- Keeps a pivot stub from falling out of its slot when a floor robot is picked up.
- Datum: the chassis' flat underside and the stub's axis.
- Stub: ABS, 5 mm across, its lowest line 0.2 mm above the underside. It rocks by about 7°.
- Slot: open downward, 5.5 mm wide, 5.7 mm long along the stub.
- A pilot hole for a 2.2 mm thread-forming screw lies 8 mm behind the stub's axis. The screw's head is 1.8 mm high.
- A cover lies 4 mm below the underside.
- Load: half of a brush unit of about 0.3 kg, so 1.5 N, only while the robot is lifted.
- Dust. 600,000 a year.

The load is small, so the cap is a plain bar: 15.5 mm long, 5.2 wide and 2 thick, with one 2.6 mm screw hole.

The thickness comes from the room below. The bar and the 1.8 mm screw head take 3.8 of the 4 mm. The bar reaches 4.5 mm past the stub's axis, which is 1.75 mm beyond the slot's far edge. It therefore rests against the chassis on both sides of the slot, and cannot tip into it as the screw is tightened.

Acetal lets the ABS stub rock on it without squeaking or wearing. The bar has no hook or undercut, so a simple two-part mould makes it, and it fits either way up and on either side of the robot.

CAD program (build123d, mm):

```python
"""Pivot cap. The origin is on the screw's axis, at the bar's lower face: the chassis' underside is at z = 2, and the stub's axis runs along x at y = -8."""

import math
from build123d import *

WALL = 2
DRAFT = 0.5
BIG, SMALL = 2.9, 2.2  # thread-forming screws
CLEAR = {BIG: 3.3, SMALL: 2.6}
FLOAT_Y = 22
CAP_SCREW = (98.8, 30)


def outline(*corners):
    """A polygon; a third number rounds that corner."""
    points, ends, edges = [Vector(*c[:2]) for c in corners], [], []
    for k, corner in enumerate(corners):
        here, radius = points[k], sum(corner[2:])
        back, ahead = (points[k - 1] - here).normalized(), (points[(k + 1) % len(points)] - here).normalized()
        half = math.radians(back.get_angle(ahead)) / 2
        run = radius / math.tan(half)
        ends.append((here + back * run, here + ahead * run))
        if radius:
            edges.append(Edge.make_three_point_arc(ends[-1][0], here + (back + ahead).normalized() * (radius / math.sin(half) - radius), ends[-1][1]))
    edges += [Edge.make_line(a[1], b[0]) for a, b in zip(ends, ends[1:] + ends[:1]) if (a[1] - b[0]).length > 1e-6]
    face = Face(Wire.combine(edges)[0])
    return face if face.normal_at().Z > 0 else -face


def rect(x0, x1, y0, y1, radius=0):
    return outline((x0, y0, radius), (x1, y0, radius), (x1, y1, radius), (x0, y1, radius))


def disc(radius, at=(0, 0)):
    return Face(Wire.make_circle(radius, Plane((*at, 0))))


def prisms(sketch, z0, z1, draft=0.0, plane=Plane.XY):
    """The sketch, true to size at z0, drawn to z1 and narrowing on the way by its draft."""
    solids = []
    for face in [f for part in (sketch if isinstance(sketch, list) else [sketch]) for f in part.faces()]:
        solid = Solid.extrude(face.translate((0, 0, z0)), (0, 0, z1 - z0))
        if draft:
            walls = [f for f in solid.faces() if abs(f.normal_at().Z) < 0.5]
            solid = solid.draft(walls, Plane((0, 0, z0), z_dir=(0, 0, z1 - z0)), draft)
        solids.append(solid.moved(Location(plane)))
    return solids


def pad(sketch, root, tip, draft=DRAFT, plane=Plane.XY):
    """Adds the sketch from its root to its tip."""
    add(prisms(sketch, root, tip, draft, plane))


def pocket(sketch, floor, mouth, draft=DRAFT, plane=Plane.XY):
    """Cuts the sketch, true to size at its floor and widening toward its mouth."""
    add(prisms(sketch, floor, mouth, -draft, plane), mode=Mode.SUBTRACT)


def block(sketch, z0, z1, plane=Plane.XY):
    pad(sketch, z0, z1, 0, plane)


def pierce(sketch, z0, z1, plane=Plane.XY):
    pocket(sketch, z0, z1, 0, plane)


with BuildPart() as cap:
    block(rect(-2.6, 2.6, FLOAT_Y - CAP_SCREW[1] - 4.5, 3, 1), 0, WALL)
    pierce(disc(CLEAR[SMALL] / 2), 0, WALL)

result = cap.part
```
